Seven keys on top of a television press seven switches on a board below. Design what lies between finger and switch. Datum: middle key's axis; X along the row, Y rearward, Z up, in mm.

- Key holes in the cover, all at Y 0: 10 mm round at X ±37, ±65 and ±93, and 25 × 10 at X 0. The cover's skin lies between Z 7.7 and 10.9.
- Switches under the key centres: tops at Z −1.75, 2.5 N over 0.25 mm.
- Their board has its top face at Z −6.75 and hangs from this part by 2.9 mm tapping screws at X 0 and ±79, Y −20 and 10.5. It reaches back to Y 15, but at X ±51 it has notches 16 mm wide, open to the rear from Y 7.5, where this part may hang past it.
- The cover has two bosses for 2.9 mm tapping screws, along Y, at X ±51, Z −5. Their faces are at Y 14.
- A press takes at most 3.5 N; keys return by themselves and must not hold a switch down.
- 100,000 sets a year, one each; few parts to handle.

Few parts to handle points to one ABS moulding: a 212 × 37.5 mm frame with seven hollow keys, each on its own arm.

An arm is 4 mm wide, 1.2 mm thick and free for 16.5 mm up to the key's centre. Its stiffness is 3 × 2,300 × 0.58 / 16.5³ = 0.9 N/mm. A pin under each key stops 0.25 mm above its switch, so no switch is held down. A full press is 0.5 mm, and takes about 0.45 N for the arm and 2.5 N for the switch, 3 N in all.

The round keys are 9.2 mm at the root and taper by 1° a side, which leaves about 0.6 mm all round in the holes. They end at Z 12, just proud of the cover.

Six bosses reach down to Z −6.75 and set the board's height. Ribs 4.5 mm deep stiffen the rear rail and the four cross bars.

Two ears hang down for the cover's screws. Their 3.4 mm holes are open at the bottom, so the mould needs no slide.

The model, in CadQuery:

```python
"""Button strip."""

import cadquery as cq

BOSS_D = 6.2
PILOT = 2.3
CLEAR_3 = 3.4
KEY_XS = (-93, -65, -37, 37, 65, 93)
KEY_D = 9
KEY_L = 24
KEY_TOP = 223
KEYS = sorted([(x, KEY_D) for x in KEY_XS] + [(0, KEY_L)])
STRIP_Y, STRIP_L, STRIP_T, RAIL_W, RAIL_YS = 211, 212, 2.5, 7, (-20, 10.5)
ARM_W = 4
ARM_T = 1.2
KEY_PIN = 1.5
SWITCH_H = 5
KEY_GAP = 0.25
EAR_XS, EAR_DROP, EAR_W, STRIP_RIB = (-51, 51), 5, 12, 4.5
KEY_SCREWS = [(x, y) for x in (-79, 0, 79) for y in RAIL_YS]
KEY_BOARD_DROP, EAR_FACE = KEY_PIN + KEY_GAP + SWITCH_H, RAIL_YS[1] + RAIL_W / 2


def plane_at(at, z0, z1):
    """A workplane at z0 that faces z1."""
    return cq.Workplane(cq.Plane((*at, z0), (1, 0, 0), (0, 0, z1 - z0)))


def peg(d, z0, z1, draft=0.6, at=(0, 0)):
    return plane_at(at, z0, z1).circle(d / 2).extrude(abs(z1 - z0), taper=draft)


def span(x0, y0, x1, y1, z0, z1, draft=1):
    """A block that fills x0..x1, y0..y1 at z0 and narrows toward z1."""
    at = ((x0 + x1) / 2, (y0 + y1) / 2)
    return plane_at(at, z0, z1).rect(x1 - x0, y1 - y0).extrude(abs(z1 - z0), taper=draft)


def key_cap(x, length, wall):
    w, h = length + 0.2 - 2 * wall, KEY_D + 0.2 - 2 * wall
    height = KEY_TOP - STRIP_Y - wall
    if length == KEY_D:
        cap = peg(h, 0, height, 1, (x, 0))
    else:
        cap = cq.Workplane(origin=(x, 0, 0)).slot2D(w, h).extrude(height, taper=1)
    return cap.faces(">Z").edges().fillet(2 - wall)


def make_button_strip():
    front, back = RAIL_YS[0] - RAIL_W / 2, EAR_FACE
    ribs = [x + s * EAR_W / 2 for x in EAR_XS for s in (-1, 1)]
    base = cq.Workplane(origin=(0, (front + back) / 2, 0))

    window = (
        base.rect(STRIP_L - 10, back - front - 2 * RAIL_W)
        .extrude(STRIP_T)
        .edges("|Z")
        .fillet(2)
    )
    bars = base.pushPoints([(x, 0) for x in ribs]).rect(STRIP_T, back - front).extrude(STRIP_T)
    strip = (
        base.rect(STRIP_L, back - front)
        .extrude(STRIP_T)
        .edges("|Z")
        .fillet(3)
        .cut(window)
        .union(bars)
    )

    for x in ribs:
        strip = strip.union(span(x - STRIP_T / 2, front, x + STRIP_T / 2, back, 0, -STRIP_RIB, 0.5))
    strip = strip.union(span(KEY_XS[0], back - STRIP_T, KEY_XS[-1], back, 0, -STRIP_RIB, 0.5))

    for x, length in KEYS:
        strip = (
            strip.union(span(x - ARM_W / 2, RAIL_YS[0], x + ARM_W / 2, 0, 0, ARM_T, 0))
            .union(key_cap(x, length, 0))
            .cut(key_cap(x, length, ARM_T))
            .union(peg(2.6, KEY_TOP - STRIP_Y - ARM_T, -KEY_PIN, at=(x, 0)))
        )

    for at in KEY_SCREWS:
        strip = strip.union(peg(BOSS_D, 0, -KEY_BOARD_DROP, at=at))
    for at in KEY_SCREWS:
        strip = strip.cut(peg(PILOT, -KEY_BOARD_DROP, STRIP_T, at=at))

    for x in EAR_XS:
        strip = strip.union(
            span(x - EAR_W / 2, back - STRIP_T, x + EAR_W / 2, back, 0, -EAR_DROP - 4, 0.5)
        )
    fork = cq.Sketch().circle(CLEAR_3 / 2).push([(0, -2.5)]).trapezoid(CLEAR_3 + 0.2, 5, 88.9)
    forks = (
        cq.Workplane("XZ")
        .pushPoints([(x, -EAR_DROP) for x in EAR_XS])
        .placeSketch(fork)
        .extrude(-back)
    )
    return strip.cut(forks)


result = make_button_strip()
```
